- Job: one sheet of a motor tooth. Sheets like it, with a closing sheet at one end, form an 8.05 mm stack that must hold together as it leaves the tool.
- Datum: the motor's axis, with the tooth's centreline as x.
- Inside: a rotor with 20 magnets, 4.6 mm wide, turns in a 36.2 mm bore. Gap field 1.1 T, alternating at up to 1,142 Hz.
- Outside: at most 49.6 mm diameter, with nothing proud of it, including any joint between sheets.
- Sides: identical teeth every 20°, pushed together after winding.
- Coil: 20 turns of 0.58 mm wire in three layers, up to seven abreast at 0.61 mm pitch, 0.2 mm clear of the steel.
- Ends: a plastic cap locates with 0.9 mm pegs, 0.15 mm high, at x = 19.8 and 23.0.
- Load: up to 6 N sideways at the bore, shared by the whole stack.
- Quantity: 1.98 million a year.

At 1,142 Hz solid steel would overheat, so the sheet is 0.35 mm M270-35A, insulated on both sides. Nearly two million a year justify a progressive die.

The tooth is 2.8 mm wide and carries about 1.1 × 4.6/2.8 = 1.8 T before leakage. A wider one takes room from the coil. The shoe spreads to 4.6 mm, the magnet's width. Between tooth and joint the yoke is 1.33 mm at its thinnest and carries half the tooth's flux, about 1.9 T before leakage.

Two 1.0 mm pegs, half-sheared by 0.175 mm, press into the next sheet with 0.01 mm of interference. They stand at x = 19.8 and 23.0, so the pits left at the stack's end also take the cap's pegs.

A hollow 2.3 mm wide down the back keeps the weld bead 0.1 mm below the outside. A round tongue of 0.35 mm radius on one side enters a groove on the next tooth with 0.05 mm of play. The tooth's corners have a 0.18 mm radius for the punch.

CAD program (CadQuery, mm):

```python
"""Lamination."""

import math
import cadquery as cq

BORE_D = 36.2
TEETH = 18
TOOTH_PITCH = 360 / TEETH
SHEET = 0.35
IRON_D = 49.6
SHOE_W = 4.6
SHOE_X = 18.55  # back of the shoe
TOOTH_W = 2.8
YOKE_X = 23.25  # floor of the slot
YOKE_FLAT_W = 6.4  # beyond it the yoke deepens toward the joint
TONGUE_AT, TONGUE_R, TONGUE_PLAY = 24.0, 0.35, 0.05
WELD_W, WELD_DEPTH = 2.4, 0.3
BEAD_R, BEAD_SUNK = 0.8, 0.1  # the laser seam's bead is drawn as a rib of each blank
PUNCH_R = 0.18  # corners of the punch
LOCK_PLACES = [(19.8, 0), (23.0, 0)]  # half-sheared pegs, each pressed into the pit of the next sheet
LOCK_D, LOCK_H, LOCK_TIGHT = 1.0, SHEET / 2, 0.01


def polar(r, angle):
    return r * math.cos(math.radians(angle)), r * math.sin(math.radians(angle))


def disc(r, x, y=0.0):
    return cq.Workplane("XY").moveTo(x, y).circle(r).extrude(SHEET)


def segment():
    """Shoe, tooth and yoke of one segment, with the weld seam down its back."""
    joint = TOOTH_PITCH / 2
    half = [(BORE_D / 2 - 1, SHOE_W / 2), (SHOE_X, SHOE_W / 2), (SHOE_X, TOOTH_W / 2), (YOKE_X, TOOTH_W / 2),
            (YOKE_X, YOKE_FLAT_W / 2), polar(YOKE_X, joint), polar(IRON_D / 2 + 1, joint)]
    hollow_r = WELD_W ** 2 / (8 * WELD_DEPTH) + WELD_DEPTH / 2
    ring = cq.Workplane("XY").circle(IRON_D / 2).circle(BORE_D / 2).extrude(SHEET)
    return (
        cq.Workplane("XY")
        .polyline([(x, -y) for x, y in half] + half[::-1])
        .close()
        .extrude(SHEET)
        .intersect(ring)
        .cut(disc(hollow_r, IRON_D / 2 - WELD_DEPTH + hollow_r))
        .union(disc(BEAD_R, IRON_D / 2 - BEAD_SUNK - BEAD_R))
    )


def blank():
    sheet = segment()
    corners = sheet.edges("|Z").vals()
    tooth = [e for e in corners
             if e.Center().x < YOKE_X + 0.01
             and TOOTH_W / 2 - 0.01 < abs(e.Center().y) < YOKE_FLAT_W / 2 - 0.01]
    hairline = sorted(corners, key=lambda e: abs(e.Center().y))[-2:]
    return (
        sheet.newObject(tooth + hairline)
        .fillet(PUNCH_R)
        .union(disc(TONGUE_R, *polar(TONGUE_AT, TOOTH_PITCH / 2)))
        .cut(disc(TONGUE_R + TONGUE_PLAY, *polar(TONGUE_AT, -TOOTH_PITCH / 2)))
    )


pits = cq.Workplane("XY").pushPoints(LOCK_PLACES).circle(LOCK_D / 2).extrude(LOCK_H)
pegs = (
    cq.Workplane("XY", origin=(0, 0, SHEET))
    .pushPoints(LOCK_PLACES)
    .circle((LOCK_D + LOCK_TIGHT) / 2)
    .extrude(LOCK_H)
)

result = blank().cut(pits).union(pegs)
```
